Valves, a circuit board and the cable chain's end must ride on a vertical carriage, behind it. Positions are millimetres above and behind the carriage's centre. The carriage's rear edge is at 89; its underside offers M4 threads at 84 behind, at heights 6, 60, 100 and 150. M4 screws hold the chain's end at 83, 118 and 83, 146; the valve manifold at 116, 105 and 116, 167; two lead couplings at 3, 133 and 24, 174; and an earth lug at 76, 168. The board stands on four pressed-in standoffs with 4.2 mm shanks, at heights 149 and 199, 100 and 172 behind. Lines from the chain must cross to the board's side between heights 26 and 52, from 107 to 137 behind. In all 1.5 kg accelerates at 8 m/s², up and sideways. We build ten a year.

Everything fits on one flat plate, 231 x 102 mm, which laps the carriage's underside by 11 mm and is held there by four screws. Weight and vertical acceleration act in the plate's own plane, where it is very stiff. Sideways, 1.5 kg at 8 m/s² is 12 N about 50 mm out, which stresses it by less than 1 MPa.

So the threads set the thickness: 5 mm gives an M4 screw seven turns, and no nuts are needed behind the plate. A window of 56 x 34 mm lets the lines cross, with 6 mm corner radii.

The plate is laser cut from 6061-T6, then drilled and tapped in a jig. It is left bare, since the earth point must conduct, and so must the seats of the four screws, through which the carriage is earthed.

CAD program (OpenSCAD, mm):

```openscad
// Service plate, drawn lying flat: x is the height above the carriage's centre, y the distance behind it, and the face at z = 5 meets the carriage.

$fn = 96;

function pair(apart, middle = 0) = [middle - apart / 2, middle + apart / 2];
function grid(firsts, seconds) = [for (b = seconds, a = firsts) [a, b]];
function around(centre, points) = [for (p = points) centre + p];

THREAD = 4;
CLEARANCE = 4.5;
CLINCH = 4.2;  // hole
Z_POSE = -555;  // from the middle of the travel
BASE_H = 395;
TRACK_Y = -26;
SADDLE_TOP = 60;
FOOT_T = 18;
TUBE_L = 2064;
CARRIAGE_Z = BASE_H + SADDLE_TOP + FOOT_T + TUBE_L / 2 + Z_POSE;
SERVICE_T = 5;
SERVICE_PLATE = [-26, 205, 78, 180];  // x0, x1, y0, y1
SERVICE_WINDOW = [10, 66, 104, 138];
SERVICE_SCREWS = grid([6, 60, 100, 150], [84]);
SERVICE_EARTH = [76, 168];
COUPLINGS = [[22, 145, 0], [5, 162, 180]];  // x, y, turn
COUPLING_EAR = [-19, -12];
MANIFOLD_AT = [116, 136];
MANIFOLD_HOLES = grid([0], pair(62));
BOARD_AT = [174, 136];
BOARD_HOLES = grid(pair(50), pair(72));
CHAIN_Y = 106;
END_SCREW = 32;
END_SCREWS_APART = 28;
Z_CHAIN_MOVING = 1065;
Z_CHAIN_SCREWS = grid([Z_CHAIN_MOVING - END_SCREW - CARRIAGE_Z], pair(END_SCREWS_APART, CHAIN_Y - TRACK_Y));

// A rounded rectangle, given by its sides.
module patch(sides, radius) {
    translate([sides[0] + radius, sides[2] + radius])
        offset(r = radius)
            square([sides[1] - sides[0] - 2 * radius, sides[3] - sides[2] - 2 * radius]);
}

module drilled(points, d) {
    for (p = points)
        translate(p) circle(d = d);
}

linear_extrude(height = SERVICE_T)
    difference() {
        patch(SERVICE_PLATE, 4);
        patch(SERVICE_WINDOW, 6);
        drilled(SERVICE_SCREWS, CLEARANCE);
        drilled(around(BOARD_AT, BOARD_HOLES), CLINCH);
        drilled(Z_CHAIN_SCREWS, THREAD);
        drilled(around(MANIFOLD_AT, MANIFOLD_HOLES), THREAD);
        drilled([SERVICE_EARTH], THREAD);
        for (place = COUPLINGS)
            translate([place[0], place[1]])
                rotate(place[2])
                    drilled([COUPLING_EAR], THREAD);
    }
```
